An M10 hand screw fixes the length of a telescopic lever by pressing its tip into seats in the inner bar. The outer tube, 34.9 mm square with a wall of 4.6 mm and corners of 6.9 mm radius, has only an 11 mm clearance hole for it, so a separate part must give the screw its thread. When the screw is home, its knob's underside stands 15.7 mm off the tube's face. Tightened by hand, the screw pushes this part away from the tube with about 1.5 kN; the shin's hardest push at the lever's full length raises that to 9 kN. Weights hung on the lever load its tip sideways with 0.3 kN. Use is indoors, with frequent adjustment. Production is 300 a year.

The thread is turned often and by hand, so it should be long. A 12.7 mm thick block gives an M10 thread more than eight turns and still leaves 3 mm under the knob.

It is a piece of 22.2 x 12.7 mm flat bar in S235, sawn to 40 mm, drilled and tapped through the middle, and welded to the tube. The width matches the tube's flat, which is 34.9 − 2 × 6.9 = 21.1 mm, so the block sits squarely and its long edges end where the corners begin to curve, a natural groove for the weld. The 40 mm runs along the lever. That gives two long welds against the 9 kN push, and a broad foot against the sideways load on the screw. Mild steel welds easily and the stress is low, so nothing stronger is needed.

The model, in OpenSCAD:

```openscad
// Lever boss.

$fn = 96;

T13 = 12.7;
eps = 0.01;

difference() {
    translate([-20, -22.225 / 2, 0])
        cube([40, 22.225, T13]);
    translate([0, 0, -eps])
        cylinder(d = 10, h = T13 + 2 * eps);
}
```
